The core of a dredging auger's half is wanted, 120 a year. It carries screw flights of 146 mm outside diameter, welded on, and turns at up to 80 r/min in sand and water.

Distances are from the middle of the head, along the auger's axis. The core starts at 74 mm, where a hub joins it to the gearbox's 32 mm hexagon shaft; that shaft reaches on inside to 108 mm. It ends at 394 mm, where a bearing holder is welded on. Hub, holder and the flights' inner edges will be made to suit your diameters.

If a stone jams this half, it takes the drive's whole peak of 400 N m. The deeper the flights, the more silt each turn moves.

The core has to be hollow, since the hexagon shaft ends inside it, and as slim as that shaft allows.

A 32 mm hexagon with its play measures 37.4 mm over the corners. With a 50 mm bore, the hub's wall is still 6 mm there. A wall of 5 mm then makes the outside 60 mm, and the flights are 43 mm deep.

Torque doesn't govern. This section has 21,960 mm³ in torsion, so 400 N m gives 18 MPa. The 5 mm are there for welding the flights and for wear between them.

So the part is plain S355 tube, 60 x 5 mm, sawn square to 320 mm. Its bore centres the hub and the bearing holder, and it is painted once everything is welded on.

CAD program (FreeCAD, mm):

```python
"""Auger tube. Its inner end lies at z = 0, which is 74 mm from the head's middle; z runs outward along the auger's axis."""

import FreeCAD as App
import Part
from FreeCAD import Vector

TUBE_D, TUBE_WALL, TUBE_FROM, TUBE_TO = 60, 5, 74, 394


def make_ring(bore, outside, high):
    """A plain ring or tube that stands on z = 0."""
    return Part.makeCylinder(outside / 2, high).cut(Part.makeCylinder(bore / 2, high))


def make_auger_tube():
    return make_ring(TUBE_D - 2 * TUBE_WALL, TUBE_D, TUBE_TO - TUBE_FROM)


result = make_auger_tube()
Part.show(result)
```
